Under a drone's belly, this piece guides the battery as it is pushed in from behind, and passes landing shocks to the frame. 150 a year.

Datum: belly's flat underside at the drone's centre; y aft, z up.
- Battery case: 37 mm wide, z −0.3 to −54.3, y −26.5 to 118.5. A 26.6 mm wide snout leads it, down to z −13.2.
- Socket: 21 x 10.4 mm, mouth at y −42.5, z −6.8, with a 24 mm wide cap; must float to find its plug.
- M3 screws: ±24.5/−31 and ±24.5/44 into bosses ending at z −6; ±31/0 at z 0.
- Two foam strips, 15 x 64 x 12 mm, stand on the floor at z −69.5.
- Downward stereo camera, 44 x 14 mm, at y −43: lenses 30 mm apart, M2 screws 12 mm apart.
- Propellers, 127 mm, turn at ±88.5/±81, z −18 to −27.
- Bump: 400 N sideways on the battery. Drop: 400 N up each strip.

The battery needs a channel, the socket a pocket and the stereo camera a shelf. Sintered PA12 makes them one piece, so plug and socket stay in line.

The channel leaves 0.3 mm round the case, and a 1 mm chamfer at its mouth helps the case in. It ends at y 58, so the battery's rear stays free for the hand. The socket's pocket is 0.5 mm loose, which lets the plug centre it.

The foam strips lie directly under the side walls, so a landing runs up the walls and not through the battery. 400 N on 64 x 1.5 mm of wall is 4 MPa. The floor itself is 2 mm, with two windows to save weight.

The sideways bump is the hard case. Six screws share it, and sloping ribs brace the waist and rear ears down to the floor. I still estimate 42 MPa at the rear ears, of the nylon's 48, and some 4 mm of movement where the battery has 6.5 mm to the blades. That needs a test.

The part in FreeCAD (millimetres):

```python
"""Battery tray. Its z = 0 lies 11.5 above the brief's datum: the belly's underside is at BELLY_Z."""

import FreeCAD as App
import Part
from FreeCAD import Vector

CORD = 1.4
RIB_DROP = 3
RIB_BACK = 76.6
CAGE_FOOT = RIB_BACK + RIB_DROP + CORD
WALL = 1.5
GAP = 0.3
BELLY_Z = -11.5
WAIST_SCREW = (31, 0)
WAIST_SCREWS = [(sx * WAIST_SCREW[0], WAIST_SCREW[1]) for sx in (1, -1)]
BOSS_D = 7.5
POST_D = 8.6
STEREO_Y, STEREO_SIZE, STEREO_BASE, STEREO_SCREW_X = -43, (44, 14, 8), 30, 6
BATTERY = (32, 140, 49)
BATTERY_FRONT = -24
PADDING = 1.3
CASE_WALL = 1.2
GLUE_LINE = 0.1
CASE_HALF, CASE_TOP = BATTERY[0] / 2 + PADDING + CASE_WALL, BELLY_Z - GAP
LID_Z = CASE_TOP - CASE_WALL
BATTERY_TOP = LID_Z - PADDING
CASE_BOTTOM = BATTERY_TOP - BATTERY[2] - PADDING - CASE_WALL
CASE_FRONT = BATTERY_FRONT - PADDING - CASE_WALL
SOCKET_BODY = (21, 10.4)
CAP_WIDTH = 24
SOCKET_SHROUD = 12
SOCKET_CAP = 9
SOCKET_Y = -42.5
SOCKET_Z = LID_Z - GLUE_LINE - SOCKET_BODY[1] / 2
SOCKET_FLOAT = 0.5
SNOUT_HALF, SNOUT_BOTTOM = CAP_WIDTH / 2 + GLUE_LINE + CASE_WALL, SOCKET_Z - SOCKET_BODY[1] / 2 - CASE_WALL
TRAY_HALF, TRAY_FLOOR, TRAY_BASE = CASE_HALF + GAP, CASE_BOTTOM - GAP, 2
TRAY_MOUTH, TRAY_LEAD_IN, TRAY_RIB, TRAY_FOOT = 58, 1, 2, 3
TRAY_SCREW_X, TRAY_SCREW_Y, TRAY_BOSS, TRAY_EAR, WAIST_EAR = 24.5, (-31, 44), 6, 3, 7.5  # heights of the belly's bosses and the tray's ears
TRAY_SCREWS = [(sx * TRAY_SCREW_X, y) for sx in (1, -1) for y in TRAY_SCREW_Y]
TRAY_WINDOWS = [(-16, 12), (22, 22)]  # in its floor: y, length
SKID, SKID_Y = (15, 64, 12), 6
SKID_X, SKID_Z = TRAY_HALF + WALL / 2, SKID[2] - CAGE_FOOT  # middle and top of the foam strips; the ground lies CAGE_FOOT below z = 0


def both_sides(corners):
    """A right half outline and its mirror image."""
    return [*corners, *[(-x, *rest) for x, *rest in reversed(corners) if x]]


def block(half, front, rear, bottom, top):
    """A box on the centre line."""
    return Part.makeBox(2 * half, rear - front, top - bottom, Vector(-half, front, bottom))


def rounded_block(half, front, rear, bottom, top, radius):
    """A box on the centre line with rounded upright edges."""
    box = block(half, front, rear, bottom, top)
    upright = [e for e in box.Edges if e.BoundBox.XLength < 0.01 and e.BoundBox.YLength < 0.01]
    return box.makeFillet(radius, upright)


def rib(corners, y, thickness):
    """An upright plate across the tray, its middle at y; corners are (x, z)."""
    points = [Vector(x, y - thickness / 2, z) for x, z in both_sides(corners)]
    return Part.Face(Part.makePolygon(points + points[:1])).extrude(Vector(0, thickness, 0))


def slot(half, y, width, bottom, top):
    """A plate with round ends, centred at x = -half and half."""
    r = width / 2
    edges = [
        Part.LineSegment(Vector(-half, y - r, bottom), Vector(half, y - r, bottom)).toShape(),
        Part.Arc(Vector(half, y - r, bottom), Vector(half + r, y, bottom), Vector(half, y + r, bottom)).toShape(),
        Part.LineSegment(Vector(half, y + r, bottom), Vector(-half, y + r, bottom)).toShape(),
        Part.Arc(Vector(-half, y + r, bottom), Vector(-half - r, y, bottom), Vector(-half, y - r, bottom)).toShape(),
    ]
    return Part.Face(Part.Wire(edges)).extrude(Vector(0, 0, top - bottom))


# A braced channel that guides the battery's case; in front it has a pocket for the socket and a shelf for the stereo camera
side, under, front = TRAY_HALF + WALL, TRAY_FLOOR - TRAY_BASE, CASE_FRONT - WALL
cap, pocket_floor = SOCKET_Y - SOCKET_SHROUD, SOCKET_Z - SOCKET_BODY[1] / 2 - SOCKET_FLOAT
pocket_front, ears, rear_ear = cap - SOCKET_CAP - SOCKET_FLOAT, BELLY_Z - TRAY_BOSS, TRAY_SCREW_Y[1]
reach = TRAY_SCREW_X + POST_D / 2
tray = block(side, front, TRAY_MOUTH, under, BELLY_Z)
parts = [
    block(SNOUT_HALF + GAP + WALL, pocket_front - WALL, front, SNOUT_BOTTOM - GAP - WALL, BELLY_Z),
    block(side, STEREO_Y - STEREO_SIZE[1] / 2, front, under, TRAY_FLOOR),
]
for x, y in both_sides([(SKID_X, SKID_Y)]):
    parts.append(Part.makeBox(SKID[0], SKID[1], TRAY_FLOOR - SKID_Z, Vector(x - SKID[0] / 2, y - SKID[1] / 2, SKID_Z)))

# The waist's ears take the frame's own screws; a rib on each side of them runs down to the skids
waist_half = (POST_D + TRAY_RIB) / 2
parts.append(rounded_block(WAIST_SCREW[0] + BOSS_D / 2, -waist_half, waist_half, BELLY_Z - WAIST_EAR, BELLY_Z, 1))
for y in (way * (POST_D - TRAY_RIB / 2) / 2 for way in (1, -1)):
    parts.append(rib([(WAIST_SCREW[0] + 2, BELLY_Z - WAIST_EAR), (side + 1, under)], y, WALL))

parts.append(slot(TRAY_SCREW_X, TRAY_SCREW_Y[0], POST_D, ears - TRAY_EAR, ears))
rear_half = POST_D / 2 + TRAY_RIB
parts.append(block(reach, rear_ear - rear_half, rear_ear + rear_half, ears - TRAY_EAR, ears))
for y in (rear_ear + way * (POST_D + TRAY_RIB) / 2 for way in (1, -1)):
    parts.append(rib([(side, BELLY_Z), (reach, ears), (reach, ears - TRAY_EAR), (side + TRAY_FOOT, under)], y, TRAY_RIB))
tray = tray.multiFuse(parts).removeSplitter()

for room in (
    block(TRAY_HALF, CASE_FRONT, TRAY_MOUTH, TRAY_FLOOR, BELLY_Z),
    block(SNOUT_HALF + GAP, SOCKET_Y - 2 * SOCKET_FLOAT, CASE_FRONT, SNOUT_BOTTOM - GAP, BELLY_Z),
    block(SOCKET_BODY[0] / 2 + SOCKET_FLOAT, cap, SOCKET_Y, pocket_floor, BELLY_Z),
    block(CAP_WIDTH / 2 + SOCKET_FLOAT, pocket_front, cap + GAP, pocket_floor, BELLY_Z),
):
    tray = tray.cut(room)
tray = tray.removeSplitter()

mouth = [e for e in tray.Edges if e.CenterOfMass.y > TRAY_MOUTH - 0.01]
tray = tray.makeChamfer(TRAY_LEAD_IN, [e for e in mouth if abs(e.CenterOfMass.x) < TRAY_HALF + 0.1 and TRAY_FLOOR - 0.1 < e.CenterOfMass.z < BELLY_Z - 0.1])

holes = [Part.makeCylinder(1.5 + GAP, TRAY_EAR, Vector(x, y, ears - TRAY_EAR)) for x, y in TRAY_SCREWS]
holes += [Part.makeCylinder(1.5 + GAP, WAIST_EAR, Vector(x, y, BELLY_Z - WAIST_EAR)) for x, y in WAIST_SCREWS]
for y, length in TRAY_WINDOWS:
    holes.append(rounded_block(SKID[0] / 2, y - length / 2, y + length / 2, under, TRAY_FLOOR, 5))
for x, y in both_sides([(STEREO_BASE / 2, STEREO_Y)]):
    holes.append(Part.makeCylinder(4 + GAP, TRAY_BASE, Vector(x, y, under)))
for x, y in both_sides([(STEREO_SCREW_X, STEREO_Y)]):
    holes.append(Part.makeCylinder(1 + GAP, TRAY_BASE, Vector(x, y, under)))
for hole in holes:
    tray = tray.cut(hole)

result = tray.removeSplitter()
Part.show(result)
```
